Finger grip for a guitar's tuning key. Each guitar has twelve, so 72,000 a year.

- It sits on the end of a steel shaft. Measured from the middle of the key's worm, the shaft is knurled to 3.2 mm across from 15.5 mm to its end at 24 mm.
- The back of the wooden head lies 9.5 mm from the same point, and the grip must turn clear of it.
- Neighbouring shafts are 23 mm apart, and fingers work between them.
- Finger and thumb apply about 0.1 Nm at full string tension.
- It must not slip on the shaft or come off in use.
- It is handled daily, with sweat and skin oil, and is seen from behind the head.

The spacing limits the width. A 19 mm grip leaves 4 mm between two neighbours turned toward each other, and still gives the fingers a lever of about 8 mm each, so 0.1 Nm takes only some 6 N per finger.

At 72,000 a year it is moulded in ABS, coloured through, so wear does not show. The body is an ellipsoid of 19 x 6.5 x 13 mm. It is widest at its middle, so the mould can part there and both halves have natural draft. A short hub, 2 mm long and slightly tapered, carries it toward the shaft. Its face sits 16 mm from the worm's middle, 6.5 mm clear of the head.

The blind bore is 3.05 mm across and 8 deep. Pressed on, it is 0.15 mm tight, or 0.075 mm a side. A moulded bore of this size varies by about ±0.05 mm, so with a bore only 0.04 mm tight some grips would be loose, and slip or come off. At 3.05 mm it is still 0.05 mm tight with bore and knurl each 0.05 mm off the wrong way, so the knurl bites in and no screw or glue is needed. The wall at the hub's mouth is about 1.3 mm.

CAD program (CadQuery, mm):

```python
"""Finger grip. The origin is the middle of the ellipsoid, 24.5 mm from the worm's middle; Z runs along the shaft, away from the head."""

import cadquery as cq

SHAFT_TO = 24
KNURL_D = 3.2
BUTTON, BUTTON_AT, BUTTON_HUB_D, BUTTON_HUB_L, BUTTON_GRIP = (19, 6.5, 13), 16, 6, 2, 0.15

hub_z = -BUTTON[2] / 2 - BUTTON_HUB_L

ellipsoid = cq.Workplane("XY").sphere(1).val().transformGeometry(
    cq.Matrix(
        [
            [BUTTON[0] / 2, 0, 0, 0],
            [0, BUTTON[1] / 2, 0, 0],
            [0, 0, BUTTON[2] / 2, 0],
        ]
    )
)
hub = cq.Solid.makeCone(
    BUTTON_HUB_D / 2 - 0.15,
    BUTTON_HUB_D / 2,
    BUTTON[2] / 2 + BUTTON_HUB_L,
    pnt=cq.Vector(0, 0, hub_z),
)
bore = (
    cq.Workplane("XY", origin=(0, 0, hub_z))
    .circle((KNURL_D - BUTTON_GRIP) / 2)
    .extrude(SHAFT_TO - BUTTON_AT)
)

result = cq.Workplane(obj=ellipsoid).union(cq.Workplane(obj=hub)).cut(bore)
```
